Takes the drive from a hand crank's bevel gear up to the revolving head of a yarn winder. Heights are along the upright spindle, from where its axis crosses the crank's.

- Mate: acetal bevel gear, 35 teeth, module 1.25 at the large end, 20°, profile shift −0.35, 23 mm in radius; axes at 82°. Ratio wanted: about 2.9.
- Spindle: fixed 5 mm steel pin, on which this part turns.
- Below: it rests on a flat seat at −23.
- Above: the head's stem ends at −7 and rests on this part. Its hexagonal socket is 8 mm across flats, 8 mm deep, and narrows 0.6° a side. The stem is put on blind, from above.
- Torque: 0.5 N m at most.
- Grease, lint, room temperature.
- 100,000 a year.

Twelve teeth against 35 give 2.92. They are shifted outward by 0.35 of the module, since a plain 12-tooth pinion would be undercut. At 0.5 N m the mesh carries about 504 / 6.6 = 76 N. PA6 is tough enough for that and makes an unlike pair with acetal.

The teeth lie between −23 and −18. Above them a 9.4 mm sleeve rises to −7, where its shoulder carries the stem. An 8 mm long hexagon, 7.8 mm across flats, then enters the socket. Its tip is coned, so that it finds the socket when the head is lowered on and turned.

The bore is 5.2 mm for 5 mm of length, at the teeth, where the side load acts. Above that it opens from 5.4 mm upward, which lets the core pin draw and still leaves about 1 mm of wall at the hexagon's flats.

CAD program (CadQuery, mm):

```python
"""Drive pinion."""

from math import acos, atan, atan2, cos, pi, radians, sin, tan
import cadquery as cq

DRAFT = 0.6
PLAY = 0.2
SLIP = 0.1
LAND = 5  # the straight part of a moulded bore
LEAN = 8
PRESSURE_ANGLE, BACKLASH = 20, 0.25
DRIVE_MODULE, PINION_TEETH, CRANK_TEETH, DRIVE_SHIFT = 1.25, 12, 35, 0.35
PINION_TOE, PINION_HEEL, SLEEVE_D = 18, 23, 9.4  # drive pinion, below the apex
HEX_AF, HEX_Z, HEX_L = 8, -7, 8
SPINDLE_D = 5


def post(d, z0, z1, taper):
    """A round post from z0 to z1, d across at z0; it narrows by taper degrees."""
    height = abs(z1 - z0)
    end_r = d / 2 - height * tan(radians(taper))
    return cq.Workplane(
        obj=cq.Solid.makeCone(d / 2, end_r, height, cq.Vector(0, 0, z0), cq.Vector(0, 0, z1 - z0))
    )


def bevel_teeth(teeth, mate, module, shaft_angle, shift, toe, heel):
    """Straight bevel teeth with their apex at the origin, from z = toe to heel; one tooth lies on +x."""
    alpha, sigma = radians(PRESSURE_ANGLE), radians(shaft_angle)
    cone = atan2(sin(sigma), mate / teeth + cos(sigma))
    length, pitch_r = module * teeth / 2 / sin(cone), module * teeth / 2 / cos(cone)
    thickness = module * (pi / 2 + 2 * shift * tan(alpha)) - (BACKLASH if teeth > mate else 0)
    root, tip = module * (shift - 1.3), module * (shift + 1)
    middle = (root + 2 * tip) / 3

    def flank(height, side, tooth, z):
        roll = acos(min(1, pitch_r * cos(alpha) / (pitch_r + height)))
        half = (thickness / 2 / pitch_r + tan(alpha) - alpha - tan(roll) + roll) / cos(cone)
        r, a = abs(z) * tan(cone + atan(height / length)), 2 * pi * tooth / teeth + side * half
        return r * cos(a), r * sin(a)

    def section(z):
        outline = cq.Workplane("XY", origin=(0, 0, z)).moveTo(*flank(root, -1, 0, z))
        for k in range(teeth):
            outline = (
                outline.threePointArc(flank(middle, -1, k, z), flank(tip, -1, k, z))
                .lineTo(*flank(tip, 1, k, z))
                .threePointArc(flank(middle, 1, k, z), flank(root, 1, k, z))
                .lineTo(*flank(root, -1, k + 1, z))
            )
        return outline.close().val()

    return cq.Workplane(obj=cq.Solid.makeLoft([section(toe), section(heel)], True))


hexagon = (
    cq.Workplane("XY", origin=(0, 0, HEX_Z))
    .transformed(rotate=(0, 0, 30))
    .polygon(6, HEX_AF - 2 * SLIP, circumscribed=True)
    .extrude(HEX_L, taper=DRAFT)
)
bore = (
    cq.Workplane("XY", origin=(0, 0, -PINION_HEEL))
    .circle((SPINDLE_D + PLAY) / 2)
    .extrude(HEX_Z + PINION_HEEL)
)

pinion = (
    bevel_teeth(PINION_TEETH, CRANK_TEETH, DRIVE_MODULE, 90 - LEAN, DRIVE_SHIFT, -PINION_TOE, -PINION_HEEL)
    .union(post(SLEEVE_D, -PINION_TOE, HEX_Z, DRAFT))
    .union(hexagon)
    .intersect(post(HEX_AF - 1, HEX_Z + HEX_L, -PINION_HEEL, -30))  # lead-in
    .cut(bore)
    .cut(post(SPINDLE_D + 2 * PLAY, LAND - PINION_HEEL, HEX_Z + HEX_L, -DRAFT))
)

result = pinion
```
